Please design the core of a 58 mm omni wheel; 30,000 a year. Positions are from its mid-plane, outward positive.

A motor shaft, 3 mm with a flat at 2.5, enters from inside and ends at −4.5. It stalls at 0.094 N m and mustn't be loaded endways at assembly. A 3 by 20 steel stub, held in the hub, carries a bearing whose 5.2 mm inner ring starts at +12.5. Each side has ten rollers, 9 across, axes at ±5.2 and radius 24.5, 36° apart, the first 9° from the flat's direction. Their cores are 10.2 long, with journals 2.2 by 1.8 at both ends. A side plate closes each face at ±5.2, with 2.2 mm screws at radius 11, at 30, 150 and 270°, and a 2.15 mm socket at 90°. Inside the rim the plate reaches in to ±2, with a skirt 35.8 across, a 9.1 mm hole for the hub and 4.85 mm sleeves round the screw bosses. The inner side is the outer one turned over about the flat's direction. The body has a 9.6 mm hole round the hub near −12, to catch it in falls. The motor's frame ends at −13.3, and from +11.2 the body leaves only an 8 mm hole in front of the bearing.

Shocks and a driven flat call for a tough plastic, so this is moulded PA6. Each face ends in the plane of the roller axes. The pockets are then open half-rounds, and a mould parted at the mid-plane forms both rows without slides.

The pockets leave 0.3 mm round a roller and 0.1 mm round a journal. The rim stops at about 27.6 mm, so the rollers stand 1.4 mm proud. The blocks between them are cored, and a 2.4 mm web joins rim and hub.

The flatted bore has 0.04 mm of radial play. It slides on without force and lets the wheel line up with its bearing. At stall the flat sees 94 / 0.75 = 125 N on 7.7 mm², about 16 MPa on average.

The stub's bore is drilled to 2.9 mm for a press fit, with a vent behind it. The hub is 8.8 mm at the body's hole, so it lands there after 0.4 mm.

The part in build123d (millimetres):

```python
"""Wheel centre plate."""

import functools
import math
from build123d import *

DRAFT = 1.0
SMALL_PILOT = 1.7
SMALL_BOSS = 4.6
TRACK_R, WHEEL_R = 56.5, 29.0
ROLLERS = 10
ROW_Z = 5.2
ROLLER_D = 9.0
ROLLER_PLAY = 0.3
ROLLER_STEP = 360 / ROLLERS
ROLLER_R = WHEEL_R - ROLLER_D / 2
CORE_LENGTH = 10.2
JOURNAL_D = 2.2
JOURNAL_LENGTH = 1.8
JOURNAL_PLAY = 0.1
CARRIER_R = 27.6
CARRIER_INNER_R = 18.0
WEB = 2.4
HUB_D = 9.0
HUB_INNER_Z = -12.9
HUB_OUTER_Z = 10.5
WHEEL_SCREW_R = 11.0
WHEEL_SCREW_ANGLE = 30
WHEEL_PILOT_Z = -3.3
WHEEL_PEG = (0, WHEEL_SCREW_R)  # on the end of a boss of the other side
STUB_Z = -3.5
STUB_BORE = 2.9
STUB_VENT = 1.8
STUB_SINK = 3.3
BEARING_RING_D = 5.2
BEARING_X = 69.0
BEARING_FLOAT = 0.2
HUB_NOSE_Z = BEARING_X - TRACK_R
MOTOR_X = 42.0
SHAFT_D = 3.0
SHAFT_FLAT = 1.0
SHAFT_LENGTH = 10.0
SHAFT_PLAY = 0.04
SHAFT_BORE_Z = MOTOR_X + SHAFT_LENGTH - TRACK_R + BEARING_FLOAT


def lean(height, draft=DRAFT):
    return abs(height) * math.tan(math.radians(draft))


def polar(radius, angle):
    return radius * math.cos(math.radians(angle)), radius * math.sin(math.radians(angle))


def ring_of(radius, count, start=0):
    return [polar(radius, start + k * 360 / count) for k in range(count)]


def place(angle, x, y=0, z=0):
    return Rot(0, 0, angle) * Pos(x, y, z)


WHEEL_SCREW_PLACES = ring_of(WHEEL_SCREW_R, 3, WHEEL_SCREW_ANGLE)
ROLLER_PLACES = [place((k + 0.25) * ROLLER_STEP, ROLLER_R, 0, ROW_Z) * Rot(90, 0, 0) for k in range(ROLLERS)]
WHEEL_SIDES = (Rot(0, 0, 0), Rot(180, 0, 0))


def turned(*profile, arc=360):
    """An outline of (r, z) points, revolved about z."""
    with BuildPart() as body:
        with BuildSketch(Plane.XZ.rotated((0, 0, -arc / 2 if arc < 360 else 0))):
            with BuildLine():
                Polyline(*profile, close=True)
            make_face()
        revolve(axis=Axis.Z, revolution_arc=arc)
    return body.part


def post(d, tip, root, draft=DRAFT):
    """A boss or a core pin: d across at the height tip, and wider by its draft toward root."""
    return turned((0, tip), (d / 2, tip), (d / 2 + lean(root - tip, draft), root), (0, root))


def peg(d, root, tip):
    """A locating peg with a lead-in."""
    return turned((0, root), (d / 2, root), (d / 2 - 0.03, tip - 0.6), (d / 2 - 0.4, tip), (0, tip))


@functools.cache
def roller_pocket():
    """The room for one roller and its journals, along z."""
    half, end, r, notch = CORE_LENGTH / 2 + 0.1, CORE_LENGTH / 2 + JOURNAL_LENGTH + 0.25, ROLLER_D / 2 + ROLLER_PLAY, JOURNAL_D / 2 + JOURNAL_PLAY
    return turned((0, -end), (notch, -end + lean(notch, 2)), (notch, -half - lean(r - notch, 2)), (r, -half),
                  (r, half), (notch, half + lean(r - notch, 2)), (notch, end - lean(notch, 2)), (0, end))


@functools.cache
def make_wheel_centre():
    with BuildPart() as centre:
        add(turned((0, HUB_INNER_Z), (HUB_D / 2 - 0.5, HUB_INNER_Z), (HUB_D / 2 - 0.1, HUB_INNER_Z + 0.4), (HUB_D / 2, -WEB / 2),
                   (CARRIER_INNER_R, -WEB / 2), (CARRIER_INNER_R + lean(ROW_Z), -ROW_Z), (CARRIER_R, -ROW_Z), (CARRIER_R + lean(ROW_Z), 0),
                   (CARRIER_R, ROW_Z), (CARRIER_INNER_R + lean(ROW_Z), ROW_Z), (CARRIER_INNER_R, WEB / 2), (HUB_D / 2, WEB / 2),
                   (HUB_D / 2 - 0.1, HUB_OUTER_Z - 0.4), (HUB_D / 2 - 0.5, HUB_OUTER_Z), (BEARING_RING_D / 2 + 0.1, HUB_OUTER_Z), (BEARING_RING_D / 2, HUB_NOSE_Z), (0, HUB_NOSE_Z)))
        fillet([edge for edge in centre.edges().filter_by(GeomType.CIRCLE) if math.isclose(abs(edge.arc_center.Z), WEB / 2)], 0.8)
        for side in WHEEL_SIDES:
            with Locations(side):
                with Locations(*ROLLER_PLACES):
                    add(roller_pocket(), mode=Mode.SUBTRACT)
                # Cored fingers, screw bosses and the peg that clocks the side plate
                with Locations(*ring_of(ROLLER_R + 0.4, ROLLERS, 0.75 * ROLLER_STEP)):
                    add(post(2.2, 1.4, ROW_Z), mode=Mode.SUBTRACT)
                with Locations(*WHEEL_SCREW_PLACES):
                    add(post(SMALL_BOSS, ROW_Z, 0))
                    add(post(SMALL_BOSS - 0.4, WHEEL_PILOT_Z - 1.2, 0))
                    add(post(SMALL_PILOT - 0.05, WHEEL_PILOT_Z, ROW_Z, 0.5), mode=Mode.SUBTRACT)
                with Locations(WHEEL_PEG):
                    add(peg(2, -WHEEL_PILOT_Z + 0.5, ROW_Z + 1.2))
        # The flatted bore slides on the 3 mm motor shaft, and lets the wheel find its outer bearing; the stub's bore is drilled, and tight
        with BuildSketch(Plane.XY.offset(HUB_INNER_Z)):
            Circle(SHAFT_D / 2 + SHAFT_PLAY)
            with Locations((SHAFT_FLAT + SHAFT_PLAY, 0)):
                Rectangle(SHAFT_D, SHAFT_D, align=(Align.MIN, Align.CENTER), mode=Mode.SUBTRACT)
        extrude(amount=SHAFT_BORE_Z - HUB_INNER_Z, mode=Mode.SUBTRACT)
        add(turned((0, HUB_INNER_Z), (SHAFT_D / 2 + 0.4, HUB_INNER_Z), (SHAFT_FLAT - 0.1, HUB_INNER_Z + 1.2), (0, HUB_INNER_Z + 1.2)), mode=Mode.SUBTRACT)
        add(post(STUB_VENT, SHAFT_BORE_Z, STUB_Z), mode=Mode.SUBTRACT)
        add(turned((0, STUB_Z - lean(STUB_BORE / 2, 31)), (STUB_BORE / 2, STUB_Z), (STUB_BORE / 2, HUB_NOSE_Z - (STUB_SINK - STUB_BORE) / 2), (STUB_SINK / 2, HUB_NOSE_Z), (0, HUB_NOSE_Z)),
            mode=Mode.SUBTRACT)
    return centre.part


result = make_wheel_centre()
```
